- Hub of the upper wheel on a jewellery stand. It turns on a fixed pole.
- Datum: its top end, which a cap closes. The cap's plug is 6.6 mm across and 3 mm long.
- The pole is 6.51 mm over its paint. Its round tip, of 3.2 mm radius, bears on the plug 3 mm below the datum.
- Four 2.5 mm wire spokes are fixed to the outside. Their centrelines pass 6.01 mm from the axis, 10.2 mm below the datum, and their tails reach down to 16 mm.
- The wheel reaches 129 mm from the axis and may have 3 mm of free play there in all.
- Load: 12 N, or 0.38 N m when only one half is filled.
- Another hub may rise to 49 mm below the datum.
- Quantity: 20,000 a year.

Play over guided length sets how far the wheel rocks, so the hub is a long, plain tube: 49 mm, of which about 42.5 mm guides the pole. With a 6.7 mm bore the play is 0.19 mm. At the wheel's edge that gives 2 × 129 × 0.19 / 42.5 = 1.2 mm. A 24 mm hub would give 2.8 mm, with almost nothing left for wear.

The spokes touch an outside of 9.525 mm, a stock tube size in S235 steel with a 1.5 mm wall. Welding them on can pull the bore out of round. The tube is therefore sawn to length, welded, and only then bored to 6.7 mm, which leaves a wall of 1.4 mm.

Both mouths have a 0.3 mm chamfer. The lower one keeps the edge from scraping the pole's paint, and the upper one leads in the cap's plug. The bore is masked when the wheel is painted, to keep the play.

The part in CadQuery (millimetres):

```python
"""Upper sleeve. Its lower end is at z = 0; the datum, its top end, is at z = 49."""

import cadquery as cq

EDGE = 0.3
SLEEVE_D = 9.525
SLEEVE_BORE = 6.7  # leaves 0.2 of play on the coated pole
UPPER_SLEEVE_L = 49
length = UPPER_SLEEVE_L

sleeve = (
    cq.Workplane("XY")
    .circle(SLEEVE_D / 2)
    .circle(SLEEVE_BORE / 2)
    .extrude(length)
    .edges("%CIRCLE")
    .edges(cq.selectors.RadiusNthSelector(0))
    .chamfer(EDGE)
)

result = sleeve
```
